- Slide pad between the two square steel tubes of a telescopic boom. One sits on each face of the inner tube, near its tail: 600 a year.
- Inner tube: 80 mm square, 5 mm wall, corners rounded to 10 mm. The pad stays with this tube and may use the last 80 mm of it.
- Outer tube: 92 mm square inside. The pad slides along it.
- The gap is 6.0 mm a side, less tube tolerance. Steel shims of 0.3 mm are available; the play wanted is 0.2 mm.
- Load: up to 7.2 kN on one pad, with the boom fully out.
- Motion: 500 mm at 14 mm/s, a few dozen times a day.
- No regular greasing. The pad will wear and must not let metal touch the outer tube.

Slow, ungreased sliding on steel suits acetal. At 600 a year it is milled from plate, with no mould.

The thickness follows from the narrowest gap. Cold-formed tubes may be 0.8 mm off in outside size and 10% in wall. At worst this takes 0.4 mm for the inner tube, 0.4 mm for the outer tube and 0.4 mm for its wall off each side, and leaves a gap of 4.8 mm. Less 0.2 of play, that makes the pad 4.6 mm thick. A pad of 5.5 mm, which suits the nominal gap with one shim, would be 0.9 mm too thick there for the wanted play, even without a shim.

Both tubes are measured first, and shims fill the rest: none in a gap of 4.8 mm, four in the nominal 6.0 mm, eight in the widest, 7.2 mm. Counted over two opposite pads, steps of 0.3 mm keep the play between 0.2 and 0.35 mm a side. More shims make up for wear. The boom's designer is asked to list four shims for each of these pads, and to keep spares for the wider gaps.

The inner tube's flat is 60 mm wide between its rounded corners. A width of 56 mm keeps the whole pad supported. With 60 mm of length, and the screw recesses taken off, about 3,040 mm² bears: 7,200 / 3,040 = 2.4 MPa.

Two M5 countersunk screws hold it, 32 mm apart along the boom. Their 11.2 mm heads sit in countersinks opened to 14.2 mm. At 90° that puts them 1.5 mm under the sliding face, so 1.5 mm can wear away before steel meets steel. The heads are 3.1 mm deep and just fit in the 3.1 mm below that. Screws 12 mm long reach 8.9 mm past the pad's back, enough for eight shims and the tube's 5 mm wall. The corners are rounded to 3 mm.

CAD program (build123d, mm):

```python
"""Rear pad."""

from build123d import *

PAD_L = 60
REAR_PAD_W = 56
PAD_T = 4.6  # leaves 0.2 of play in the narrowest gap, 4.8; shims fill wider ones
PAD_WEAR = 1.5
PAD_SINK = 11.2 + 2 * PAD_WEAR
REAR_PAD_SCREWS = [(16, 0), (-16, 0)]


def holes(d, *places):
    """Holes along z, right through."""
    with Locations(*[tuple(p) for p in places]):
        Cylinder(d / 2, 3000, mode=Mode.SUBTRACT)


def block(x, y, z, radius=0, along=Axis.Z, mode=Mode.ADD):
    """A box over three ranges, its edges along one axis rounded."""
    solid = Solid.make_box(x[1] - x[0], y[1] - y[0], z[1] - z[0], Plane((x[0], y[0], z[0])))
    add(solid.fillet(radius, solid.edges().filter_by(along)) if radius else solid, mode=mode)


def pad_blank(width, thick, hole, screws):
    with BuildPart() as part:
        block((-PAD_L / 2, PAD_L / 2), (-width / 2, width / 2), (0, thick), 3)
        holes(hole, *screws)
    return part.part


with BuildPart() as pad:
    add(pad_blank(REAR_PAD_W, PAD_T, 5.5, REAR_PAD_SCREWS))
    with Locations(*[(*p, PAD_T) for p in REAR_PAD_SCREWS]):
        CounterSinkHole(2.75, PAD_SINK / 2, counter_sink_angle=90)

result = pad.part
```
